A rider's guard arm on a pallet truck turns with a 25 mm axle, and this lever on the axle meets the end stops and the lock; two per truck make 400 a year. With the axle as origin, Y toward the forks and Z up, there are fixed 10 mm stop pins at (18.5, 28.5) and (-5.3, -33.6), and a sprung 16 mm lock bolt at (29.1, -24.4) that can be wiped back. The lever must rest on the first pin with the arm down, swing 90 degrees clockwise, from +Z toward +Y, and be held there by the bolt, 2 degrees before the second pin. The axle offers 12 mm of length for it, of which the bolt's slanted nose covers 8.5 on average. A load on the raised arm turns the axle with 451 N m.

The bolt sits 38 mm from the axle, so 451 N m puts about 12 kN on it. A plain flank would touch the round bolt along a line, so I cut a notch of 16.4 mm diameter into the flank, and the bolt lies in it. Over 16 × 8.5 mm the pressure is 88 MPa.

The lever uses the full 12 mm of length. Its arm is 26.5 mm wide, reaches 48 mm and stands at 25 degrees when the guard is down. The plain flank lies 13 mm from the arm's centre line and meets the second pin at the right angle. The same 13 mm won't do for the first pin: the notch takes away the flank where that pin should touch, 28.8 mm out. The lever would turn 1.2 degrees too far, until the notch's inner edge meets the pin, and the arm would hang lower by that angle. So the flank on the notch's side lies 13.5 mm from the centre line, and the notch's edge meets the pin with the lever at 25 degrees. The bolt pushes across the arm with 10.8 kN, so just outside the axle's hole, 13 mm out, the moment is 451 - 10.8 × 13 = 311 N m. Over 12 × 26.5²/6 that is 221 MPa, which S355 takes.

It is laser-cut with its notch. The 25.2 mm hole slips over the axle, and the lever is then welded on in a jig that holds it by the notch, since the notch decides where the arm locks.

The part in FreeCAD (millimetres):

```python
"""Guard lever. Welded to the axle. The raised arm rests on the lock bolt with the notch in this lever's flank, 2 degrees short of its stop."""

import FreeCAD as App
import Part
from FreeCAD import Vector
from math import cos, radians, sin

GUARD_LUG_R = 17.5
GUARD_AXLE_D = 25
GUARD_UP = 90
LEVER_T, LEVER_W, LEVER_REACH, LEVER_ANGLE = 12, 26, 48, 25
NOTCH_FLANK = 13.5  # from the arm's centre line; here the notch's edge meets the first stop pin at LEVER_ANGLE
LOCK_D = 16
LOCK_R = 38
LOCK_ANGLE = -40


def rod(d, at=(0, 0)):
    """A cylinder through the lever's thickness."""
    return Part.makeCylinder(d / 2, LEVER_T, Vector(at[0], at[1], -LEVER_T / 2))


def polar(radius, angle):
    return radius * cos(radians(angle)), radius * sin(radians(angle))


def lock_at(turn=0):
    """The lock bolt as an arm sees it that is raised by so many degrees."""
    return polar(LOCK_R, LOCK_ANGLE + turn)


# The lever lies flat, with its arm along X
arm = Part.makeBox(LEVER_REACH, LEVER_W / 2 + NOTCH_FLANK, LEVER_T, Vector(0, -LEVER_W / 2, -LEVER_T / 2))
tip_edges = [e for e in arm.Edges if e.CenterOfMass.x > LEVER_REACH - 0.01 and abs(e.CenterOfMass.z) < 0.01]
arm = arm.makeFillet(2, tip_edges)

lever = rod(2 * GUARD_LUG_R).fuse(arm).removeSplitter()
lever = lever.cut(rod(GUARD_AXLE_D + 0.2))
lever = lever.cut(rod(LOCK_D + 0.4, lock_at(GUARD_UP - LEVER_ANGLE))).removeSplitter()

# Stand it up across the axle: X to Y, Y to Z, Z to X, then raise the arm
stand = App.Rotation(Vector(1, 1, 1), 120)
tilt = App.Rotation(Vector(1, 0, 0), LEVER_ANGLE)
result = lever.transformed(App.Placement(Vector(0, 0, 0), tilt * stand).toMatrix())
Part.show(result)
```
